- Seals the air joint between a robot vacuum's pull-out dust bin and the fixed duct to its fan. A leak here costs suction.
- It stays on the duct, whose mouth is a flat face 40 × 13.5 mm round an opening 36.4 × 10.1.
- The bin's face is flat and larger, with an opening 35 × 7.4 inside the duct's. When the bin is home, the faces stand 1.4 to 1.5 mm apart.
- Both faces lean 4° to the bin's sliding direction, so the gap closes as the bin comes home.
- Pressure: 3000 Pa below the room's.
- The bin is pulled out after most runs and should not need a hard push. Fine dust.
- 100,000 a year.

With a gap of 1.4 to 1.5 mm, soft closed-cell foam 2 mm thick is squeezed by 25 to 30%. That closes the joint and takes up small errors in both faces. Open-cell foam would still let air through at this squeeze. A hard rubber strip would push back far more on a bin that goes in by hand.

The lean helps as well. The foam is 0.6 mm thicker than the closed gap, and 0.6 / tan 4° = 9 mm, so it rubs only over the last 9 mm of the stroke.

The shape is a frame 40.4 × 13.9 mm outside and 2 mm wide. It covers the duct's narrow edge all round and leaves 36.4 × 9.9 mm open, so it hardly narrows the air way. Suction over that opening is 3000 Pa × 360 mm² = 1.1 N, which is no load for the joint.

It is flat with rounded corners, so a steel-rule die cuts it from sheet. The sheet has adhesive on one face, which holds the gasket on the duct as the bin rubs past.

The model, in build123d:

```python
"""Duct gasket."""

from build123d import *

DRAFT = 0.6
FAN_DUCT_X0 = 61.5
FAN_DUCT_X1 = 101.5
FAN_DUCT_Z0 = 46.5
FAN_DUCT_Z1 = 60
GASKET_T = 2
GASKET_W = 2


def rect(x0, x1, y0, y1, r=0):
    with BuildSketch() as s:
        with Locations(((x0 + x1) / 2, (y0 + y1) / 2)):
            RectangleRounded(abs(x1 - x0), abs(y1 - y0), r) if r else Rectangle(abs(x1 - x0), abs(y1 - y0))
    return s.sketch


def centred(at, length, width, r=0):
    return rect(at[0] - length / 2, at[0] + length / 2, at[1] - width / 2, at[1] + width / 2, r)


def slab(outline, z0, z1, lean=DRAFT, on=Plane.XY):
    """An outline at height z0 of a plane, extruded to z1; its sides lean in toward z1."""
    solid = Solid.extrude(outline.face().moved(Pos(0, 0, z0)), (0, 0, z1 - z0))
    if lean:
        sides = [f for f in solid.faces() if abs(f.normal_at().Z) < 0.5]
        solid = solid.draft(sides, Plane((0, 0, z0), z_dir=(0, 0, z1 - z0)), lean)
    return solid.moved(on.location)


def plate(outline, z0, z1, on=Plane.XY):
    return slab(outline, z0, z1, 0, on)


def less(first, *others):
    with BuildPart() as p:
        add(first)
        cut(*others)
    return p.part


def cut(*solids):
    add(list(solids), mode=Mode.SUBTRACT)


ORIGIN = (0, 0)

length, high = FAN_DUCT_X1 - FAN_DUCT_X0 + 0.4, FAN_DUCT_Z1 - FAN_DUCT_Z0 + 0.4
with BuildPart() as p:
    add(less(plate(centred(ORIGIN, length, high, 1.5 + GASKET_W), 0, GASKET_T), plate(centred(ORIGIN, length - 2 * GASKET_W, high - 2 * GASKET_W, 1.5), 0, GASKET_T)))

result = p.part
```
